- Outward-facing lid of the left hip drive, over its circuit board. Wearers grip it and lean on it.
- Datum: hip axis at hinge height; x away from the hinge, z toward the hip.
- Outline: continues the case, with a round head of radius 27.8 and a neck to corners at (−56.5, 18.5) and (−54, −23.5). It meets the case at z −14.1.
- A strap swings just above that edge; its near face is at z −13.5.
- The board's outer face is at z −17.5. It lies on three M2.5 standoffs at (−42, 11), (−42, −11) and (−30.5, −11).
- The board has 3 mm openings at (0, ±5.6), over a metal disc at z −14.3, and at radius 19, angles ±35 and ±105 degrees, over a steel plate at z −12.5. Disc and plate turn with the strap.
- An orange ring, 41 mm outside, 4.3 wide and 0.25 thick, sits flush in the outer face.
- At most 22 mm from datum to outer face.
- 500 a year.

Leaning is the problem: a thin lid close to a live board will bend into it. A wall thick enough to prevent that would add to the width at the hip. So I keep the wall at 1.5 mm, with the outer face at z −19.5, and let the lid land on metal.

Six posts, 2 mm at the tip, pass through the board's openings and stop 0.3 mm short of the disc and the steel plate. The lid's flat inside is 0.5 mm from the board, and its rim 0.6 mm from the strap. The posts touch first in both cases. They meet metal at every angle of the strap, but their tips rub on it when the wearer leans and walks at once. At the neck's waist, near (−34, −14), the inside's rounding comes within 0.2 mm of the board's edge; the two bosses beside it hold lid and board together there.

It is a shallow tray moulded in PC-ABS, with posts and bosses along the pull and a 4.5 mm rounded edge that is kind to hands. Three 7 mm bosses reach the board and clamp it on its standoffs. They make the plastic 2 mm thick round the countersunk M2.5 screws, so nothing stands proud. A 0.25 mm groove takes the ring. The outside is painted silver.

The part in CadQuery (millimetres):

```python
"""Left pod lid."""

import math
import cadquery as cq

POD_R, POD_WALL, POD_EDGE = 27.8, 1.5, 4.5
POD_FACE = 19.5  # of the lid, from the hinge's axis
POD_NECK = ((-56.5, 18.5), (-54, -23.5))  # front and rear corner
POD_BROW, POD_WAIST = 88, 236  # where the head's circle ends, in degrees
SLIT = (-14.1, -10.1)  # the strap swings between these heights
RING_D, RING_LINE, RING_THICK = 41, 4.3, 0.25


def polar(radius, angle):
    return radius * math.cos(math.radians(angle)), radius * math.sin(math.radians(angle))


def pod_outline(inset=0):
    waist, brow = cq.Vector(*polar(POD_R, POD_WAIST)), cq.Vector(*polar(POD_R, POD_BROW))
    front, rear = (cq.Vector(*corner) for corner in POD_NECK)
    head = cq.Edge.makeThreePointArc(waist, cq.Vector(POD_R, 0), brow)
    outline = cq.Wire.assembleEdges([
        head,
        cq.Edge.makeTangentArc(brow, head.tangentAt(1), front),
        cq.Edge.makeLine(front, rear),
        cq.Edge.makeTangentArc(waist, head.tangentAt(0) * -1, rear),
    ])
    corners = [v for v in outline.Vertices() if v.X < -50]
    outline = outline.fillet2D(POD_EDGE + 1, corners)
    return outline.offset2D(-inset)[0] if inset else outline


def pod_skin(inset=0, past=0):
    """The shallow half of the pod as a solid, drafted from the seam."""
    rim = SLIT[0]
    return (
        cq.Workplane("XY")
        .newObject([pod_outline(inset).translate(cq.Vector(0, 0, rim + past))])
        .toPending()
        .extrude(-(POD_FACE - inset + rim + past), taper=0.7)
        .faces("<Z")
        .edges()
        .fillet(POD_EDGE - inset)
    )


def countersink(top, way, head, clear):
    """Room for a countersunk screw whose head lies at top and looks the given way."""
    return (
        cq.Workplane("XZ")
        .polyline([
            (0, top + 0.5 * way),
            (head / 2, top + 0.5 * way),
            (head / 2, top),
            (clear / 2, top - way * (head - clear) / 2),
            (clear / 2, top - 4 * way),
            (0, top - 4 * way),
        ])
        .close()
        .revolve(360, (0, 0), (0, 1))
    )


M25_CLEAR = 2.7
M25_HEAD = 5.6
TONGUE = (-7, 1.5)
NECK_UNDER = TONGUE[1]
BLADE = (-12.5, -11.7)
CLAMP = (-14.3, -12.5)
STANDOFFS, STANDOFF_LONG = [(-42, 11), (-42, -11), (-30.5, -11)], 18
DRIVER_THICK = 1
DRIVER_Z = NECK_UNDER - STANDOFF_LONG - DRIVER_THICK
HUB_POSTS, RIM_POST_R, RIM_POST_ANGLES = [(0, 5.6), (0, -5.6)], 19, (35, -35, 105, -105)
LID_POST_D = 2
LID_POST_GAP = 0.3


def lid_post(x, y, top):
    """A round post that widens by a degree of draft from its top down into the lid's floor."""
    run = top - (1 - POD_FACE)
    foot_r = LID_POST_D / 2 + run * math.tan(math.radians(1))
    return cq.Workplane(obj=cq.Solid.makeCone(LID_POST_D / 2, foot_r, run, cq.Vector(x, y, top), cq.Vector(0, 0, -1)))


def ring_groove():
    return (
        cq.Workplane("XY", origin=(0, 0, -POD_FACE - 1))
        .circle(RING_D / 2 + 0.1)
        .circle(RING_D / 2 - RING_LINE - 0.1)
        .extrude(1 + RING_THICK)
    )


def make_left_pod_lid():
    lid = pod_skin().cut(pod_skin(POD_WALL, 1))
    standoffs = (
        cq.Workplane("XY", origin=(0, 0, 1 - POD_FACE))
        .pushPoints(STANDOFFS)
        .circle(7 / 2)
        .extrude(DRIVER_Z - (1 - POD_FACE))
    )
    lid = lid.union(standoffs)
    rim_posts = [polar(RIM_POST_R, angle) for angle in RIM_POST_ANGLES]
    for seat, places in ((CLAMP[0], HUB_POSTS), (BLADE[0], rim_posts)):
        for x, y in places:
            lid = lid.union(lid_post(x, y, seat - LID_POST_GAP))
    for x, y in STANDOFFS:
        lid = lid.cut(countersink(-POD_FACE, -1, M25_HEAD, M25_CLEAR).translate((x, y, 0)))
    return lid.cut(ring_groove())


result = make_left_pod_lid()
```
